At the tip of a washing drone's boom a servo tilts the spray nozzle. This bracket joins the servo to the boom. Origin on the nozzle's pivot axis, x along it, y back toward the aircraft, z up.
- Boom clamp: its flat top lies at z = 19.5 and spans x ±25, y 53 to 67, with two M5 bolts at (±20, 60).
- Servo: it hangs with its ears' faces at the same height. M4 screws come from below at x −56 and −36, y −20 and +48. Nothing can be held from above while they are driven.
- The nozzle's arm sweeps from 30° up to straight down. Keep x above −25 free ahead of y = 20.
- Loads: 6 N m about x from the servo, 37 N from the jet.
- Constant spray; 200 a year.

Clamp and servo meet at one height, so a flat plate does it, with no bends to get wrong. It is laser-cut from 3 mm 6061-T6.

The outline is an L. One limb, 38 mm wide, runs forward over the servo. The other crosses the clamp's bolts. The inner edge stands at x = −28, 3 mm outside the nozzle's space, and a 12 mm radius eases the corner where the limbs meet.

The servo hangs beside the clamp, so its torque twists the plate, hardest at the clamp's edge, x = −25. With the nozzle straight down the jet adds 37 N × 49 mm = 1.8 N m. The plate measures 39 mm along y there: 7.8 N m / (39 × 3² / 3 = 117 mm³) = 67 MPa in shear. The jet also bends it by 37 N × 25 mm / (39 × 3² / 6 = 58.5 mm³) = 16 MPa. Together that is √(16² + 3 × 67²) = 117 MPa, of 276. Further forward the servo's own case stiffens the limb.

The four servo holes take clinch nuts, so the screws go in from below with one tool.

The model, in CadQuery:

```python
"""Head plate. Lies on the boom's clamp, with the servo under it; x and y from the nozzle's pivot, z from the plate's underside, 19.5 above the pivot."""

import cadquery as cq

SIDES = (1, -1)
QUADRANTS = ((1, 1), (-1, 1), (-1, -1), (1, -1))
CLEAR = {3: 3.4, 4: 4.5, 5: 5.5, 6: 6.6}  # clearance holes
CLINCH_HOLE = {4: 5.4, 5: 6.4}


def grid(x, y):
    """Four places, mirrored about both axes."""
    return [(sx * x, sy * y) for sx, sy in QUADRANTS]


PLATE_T = 3
LANCE_BOLT_X = 20
HEAD_CLAMP_Y = 60
HEAD_OUTLINE = ((26, 69), (-66, 69), (-66, -27), (-28, -27), (-28, 30), (26, 51))
SERVO_PLACE = (-46, 14)
SERVO_EARS = grid(10, 34)


def rounded_plate(points, radii, thickness):
    """A polygonal plate with a radius of its own at each corner."""
    body = cq.Workplane("XY").polyline(points).close().extrude(thickness)
    for (x, y), radius in zip(points, radii):
        if radius:
            corner = cq.selectors.NearestToPointSelector((x, y, thickness / 2))
            body = body.edges(corner).fillet(radius)
    return body


def ear_places(*units):
    return [(x + dx, y + dy) for (x, y), ears in units for dx, dy in ears]


SERVO_SCREWS = ear_places((SERVO_PLACE, SERVO_EARS))
HEAD_HOLES = ((CLEAR[5], [(s * LANCE_BOLT_X, HEAD_CLAMP_Y) for s in SIDES]), (CLINCH_HOLE[4], SERVO_SCREWS))

plate = rounded_plate(HEAD_OUTLINE, (3, 12, 4, 4, 12, 3), PLATE_T)
for d, places in HEAD_HOLES:
    plate = plate.faces(">Z").workplane(origin=(0, 0, PLATE_T)).pushPoints(places).hole(d)

result = plate
```
